A wooden toy truck with a small vacuum fan inside needs its two upright flanks, which carry the axles and tie the other panels together. x runs back from the front panel's face, y up from the table, in mm. All panels are 2 ±0.15 thick; slots are 8.3 × 2.2.
- Axles, 2 mm steel, at (9.5, 15.5) and (107, 15.5), up to 25 N each.
- Floor, top at y 9: slots at x 24.5 and 99.5.
- Deck, underside at y 52.5: slot at x 88.5.
- Cab back, front face at x 52.5: slot at y 64.
- Roof, underside at y 75.5: slot at x 37.5.
- Windscreen, inner face from (2, 51.5) to (19.4, 75.5): slot halfway.
- Level 8 mm shelf tabs come through at (37.5, 26) and (37.5, 53.5), an upright 12 mm front-panel tab at (1, 30.5).
- Tail-flap ears, 4.3 × 2, turn about (120, 48).
- Kit screws: 2 × 4 and 2 × 6.
- 40,000 a year.

Everything here is outline and holes in one plane, so I cut it by laser from 2 mm plywood, without tooling.

Where a neighbour has a slot, the wall gets an 8 mm tab. It stands out 1.7 mm, so a screw head clamps even a 1.85 mm sheet. A 1.3 mm slit down each tab gives the 2 mm screw wood to bite into. Where a neighbour brings a tab, the wall has a slot 2.2 mm wide.

The front panel's slot would break through the wall's front edge. A bumper 2 mm proud leaves 1.9 mm of wood ahead of it.

Axle holes are 2.3 mm, for free turning. At 25 N the wood bears 25 ÷ (2 × 2) = 6 MPa.

The flap's ear measures 4.7 mm across its corners, so it turns in a 5 mm hole. A rounded lobe of 4.5 mm radius keeps 2 mm of wood round that hole at the wall's top rear corner.

CAD program (build123d, mm):

```python
"""Side wall. Flat: x along the truck, y up."""

import math
from build123d import *

T = 2
CORNER_R = 2.5
TAB = 8
FRONT_TAB = 12
TAB_UNDER = 0.3            # the tab ends under the face, so that the head clamps the thinnest sheet too
TAB_LEAD = 0.6             # its corners are cut off, to find the slot
SLOT_PLAY, END_PLAY = 0.2, 0.3
SLIT_W, SLIT_ROOM = 1.3, 0.6
LONG = 6
SHORT = 4
WHEEL_R = 15.5
AXLE_HOLE = 2.3
AXLE_Z = WHEEL_R
FRONT_AXLE_Y, WHEELBASE = 9.5, 97.5
REAR_AXLE_Y = FRONT_AXLE_Y + WHEELBASE
FLOOR_Z = AXLE_Z - 6.5     # upper face
DECK_Z = FLOOR_Z + 43.5    # lower face
ROOF_Z = FLOOR_Z + 66.5    # lower face
NOSE_Z = FLOOR_Z + 42.5    # foot of the slope
CAB_Y = 52.5
TAIL_Y = 122
RAKE = 36
SLOPE = (ROOF_Z - NOSE_Z) / math.cos(math.radians(RAKE))
BROW_Y = T + SLOPE * math.sin(math.radians(RAKE))
GLASS_Y, GLASS_Z = (T + BROW_Y) / 2, (NOSE_Z + ROOF_Z) / 2
ROOF_TAB_Y = SHELF_TAB_Y = 37.5
DECK_TAB_Y = 88.5
FLOOR_TAB_Y = (24.5, 99.5)  # one front, one rear
BACK_TAB_Z = (DECK_Z + ROOF_Z) / 2
FRONT_TAB_Z = FLOOR_Z + 21.5
BUMPER_H, BUMPER_OUT, BUMPER_RAMP = 25, 2, 2.5
PIVOT_Y, PIVOT_HOLE, EAR_R = 120, 5, 4.5
PIVOT_Z = DECK_Z - EAR_R
SHELF_Z = FLOOR_Z + 16     # lower face of the fan shelf, whose tabs lie level in the side walls
AHEAD = (Align.MIN, Align.CENTER)


def tab(x, y, way, length=TAB, screw=LONG, through=T):
    """A tab on the open sketch's edge at x, y, pointing the way given in degrees, slit for its screw."""
    with Locations(Location((x, y), way)):
        tip, half = through - TAB_UNDER, length / 2
        Polygon((0, -half), (tip - TAB_LEAD, -half), (tip, TAB_LEAD - half), (tip, half - TAB_LEAD), (tip - TAB_LEAD, half), (0, half), align=None)
        with Locations((through - screw - SLIT_ROOM, 0)):
            Rectangle(screw + SLIT_ROOM, SLIT_W, align=AHEAD, mode=Mode.SUBTRACT)


def slots(places, way, length=TAB):
    """Slots for tabs in the open sketch, lying along the way given in degrees."""
    with Locations(*places):
        Rectangle(length + END_PLAY, T + SLOT_PLAY, rotation=way, mode=Mode.SUBTRACT)


def corners(sketch, *places):
    return [sketch.vertices().sort_by_distance((*place, 0))[0] for place in places]


low, high = FRONT_TAB_Z - BUMPER_H / 2, FRONT_TAB_Z + BUMPER_H / 2
bumper = [(0, high + BUMPER_RAMP), (-BUMPER_OUT, high), (-BUMPER_OUT, low), (0, low - BUMPER_RAMP)]
with BuildPart() as part:
    with BuildSketch() as outline:
        Polygon((0, FLOOR_Z), (TAIL_Y, FLOOR_Z), (TAIL_Y, PIVOT_Z), (PIVOT_Y, DECK_Z), (CAB_Y, DECK_Z), (CAB_Y, ROOF_Z),
                (BROW_Y, ROOF_Z), (T, NOSE_Z), (0, NOSE_Z), *bumper, align=None)
        fillet(corners(outline, *bumper), CORNER_R)
        fillet(corners(outline, (0, NOSE_Z), (0, FLOOR_Z)), 1.5)
        with Locations((PIVOT_Y, PIVOT_Z)):
            Circle(EAR_R)
            Circle(PIVOT_HOLE / 2, mode=Mode.SUBTRACT)
        with Locations((FRONT_AXLE_Y, AXLE_Z), (REAR_AXLE_Y, AXLE_Z)):
            Circle(AXLE_HOLE / 2, mode=Mode.SUBTRACT)
        for y in FLOOR_TAB_Y:
            tab(y, FLOOR_Z, -90)
        tab(DECK_TAB_Y, DECK_Z, 90)
        tab(CAB_Y, BACK_TAB_Z, 0, screw=SHORT)
        tab(ROOF_TAB_Y, ROOF_Z, 90, screw=SHORT)
        tab(GLASS_Y, GLASS_Z, 180 - RAKE, screw=SHORT)
        slots([(SHELF_TAB_Y, SHELF_Z + T / 2), (SHELF_TAB_Y, DECK_Z + T / 2)], 0)
        slots([(T / 2, FRONT_TAB_Z)], 90, FRONT_TAB)
    extrude(amount=T)

result = part.part
```
